Halfway up the printer a small box holds the driver for the curing lamp. The box is a welded aluminium tray, 160 wide, 135 high and 80 deep outside, with 1.5 mm walls and one open side. Your part closes that side and carries the driver, because a fan takes up the opposite one.

Datum: a lower corner of the box at its closed side; x along the width, y toward the open side, z up. Your outer face lies at y = 80. The box's top and bottom have clearance holes for M4 screws at x = 45 and 135, y = 68.

The driver is a block of 104 × 50 × 30 mm and 0.23 kg, with two M4 threads in its base, 94 mm apart. It belongs inside, lengthwise along x, centred on x = 95, z = 67, and gives off a few watts.

For service, lid and driver should come away together. 200 a year; painted white.

Since the screws come from above and below, the lid needs just two lips, along its top and bottom edges. Folds at the ends would add work and hold nothing. I use 1.5 mm aluminium 5052, which also spreads the driver's heat, then laser-cut, bend and powder coat it.

Outside it measures 156.4 × 131.2 mm. That leaves 0.3 mm at each end and 0.4 mm at each lip, as the box's opening is 132 mm high. Paint adds up to 0.1 mm to each face of lid and box, so a lid as high as the opening would end up as much as 0.4 mm too tall to slide in. With the gaps, at least 0.2 mm remains at each lip after painting, and the screws draw the lips tight against the box's top and bottom.

Each lip is 21 mm deep and has two 5.4 mm holes for M4 press nuts. They sit 12 mm behind the outer face, clear of the bend, with their centres 9 mm from the lip's edge. Nuts in the lips let the screws go in from outside with nothing to hold inside.

The driver's two screws pass through 4.5 mm holes at x = 48 and 142, z = 67. Its 50 mm height then stays well clear of both lips.

CAD program (FreeCAD, mm):

```python
"""Lamp box lid."""

import FreeCAD as App
import Part
from FreeCAD import Vector

Y = Vector(0, 1, 0)
Z = Vector(0, 0, 1)
CLEAR = {3: 3.4, 4: 4.5, 5: 5.5, 6: 6.6, 8: 9, 12: 13}
CLINCH = {3: (4.2, 6.3, 1.5), 4: (5.4, 7.9, 2), 6: (8.7, 11, 4)}  # self-clinching nuts: hole, body, height
POD_L = 160
POD_D = 80
POD_H = 135
POD_T = 1.5
POD_LID_SCREWS = (45, 135)
POD_LID_Y = 68
LAMP_DRIVER_AT, LAMP_DRIVER_HOLES = (95, 67), (-47, 47)


def pierce(shape, points, way, d, depth):
    return shape.cut([Part.makeCylinder(d / 2, depth, p, way) for p in points])


def rounded_block(xs, ys, zs, r):
    """A box whose two edges along x on its +y side are rounded."""
    block = Part.makeBox(xs[1] - xs[0], ys[1] - ys[0], zs[1] - zs[0], Vector(xs[0], ys[0], zs[0]))
    middle = (xs[0] + xs[1]) / 2
    edges = [e for e in block.Edges
             if abs(e.CenterOfMass.x - middle) < 0.01
             and abs(e.Vertexes[0].Y - ys[1]) < 0.01
             and abs(e.Vertexes[1].Y - ys[1]) < 0.01
             and abs(e.Vertexes[0].Z - e.Vertexes[1].Z) < 0.01]
    return block.makeFillet(r, edges)


def tray(xs, zs, y, t, height):
    """A folded sheet, xs by zs outside, with its outer face at y and walls of the given height at both ends of zs."""
    outside = rounded_block(xs, (y - height, y), zs, 2 * t)
    inside = rounded_block(xs, (y - height, y - t), (zs[0] + t, zs[1] - t), t)
    return outside.cut(inside)


t = POD_T
lid = tray((t + 0.3, POD_L - t - 0.3), (t + 0.4, POD_H - t - 0.4), POD_D, t, 21)  # the gaps leave room for paint
lid = pierce(lid, [Vector(x, POD_LID_Y, 0) for x in POD_LID_SCREWS], Z, CLINCH[4][0], POD_H)
lid = pierce(lid, [Vector(LAMP_DRIVER_AT[0] + x, POD_D, LAMP_DRIVER_AT[1]) for x in LAMP_DRIVER_HOLES], -Y, CLEAR[4], t)

result = lid
Part.show(result)
```
